A servo motor's rotor is balanced by drilling metal away at both ends. One ring at each end supplies that metal and keeps the magnets from creeping along the shaft.

- Shaft seat: 22 mm, turned steel. At the front, the ring fills the 3 mm between a 25 mm shoulder and the laminated core.
- The core is 34 mm across; the magnets on it reach from there to 41 mm.
- Each ring must allow a correction of 2.5 g mm.
- It turns at up to 6,000 rpm and about 100 °C, and must not come loose.
- It must not carry flux from one magnet to the next.
- 100,000 a year.

Steel would bridge the magnets' ends, so the ring is aluminium 6061-T6, which also drills cleanly. It is turned and parted from tube.

The outside is 38 mm: inside its chamfer it backs the inner 1.6 mm of the magnets, and it stays inside their crowns. Between seat and rim there are 8 mm, but at the front the shoulder covers the inner 1.5 mm, which leaves 6.5 mm to drill in. Two holes of 5 mm, 2 mm deep at a radius of 15.5 mm, clear the shoulder by 0.5 mm and take away about 3.2 g mm, more than the 2.5 asked. They are cut flat-bottomed, with an end mill: a twist drill's point is 1.5 mm long, so it would either go through the ring into the core or, stopped at 2 mm, take away only about 1.6 g mm.

The bore is 21.94 mm, a press of 0.06 mm. Aluminium outgrows the steel shaft by about 0.02 mm at 100 °C, so about 0.04 mm of grip remains. The thickness is the 3 mm between shoulder and core. All four edges have a 0.4 mm chamfer, which starts the press either way round, so one ring serves both ends.

CAD program (CadQuery, mm):

```python
"""Balance ring."""

import cadquery as cq

LEAD_IN = 0.4  # chamfer of all four edges
CORE_SEAT_D = 22
BALANCE_D, BALANCE_T, BALANCE_FIT = 38, 3, 0.06

BALANCE_BORE = CORE_SEAT_D - BALANCE_FIT

result = (
    cq.Workplane("XY")
    .circle(BALANCE_D / 2)
    .circle(BALANCE_BORE / 2)
    .extrude(BALANCE_T)
    .edges("%CIRCLE")
    .chamfer(LEAD_IN)
)
```
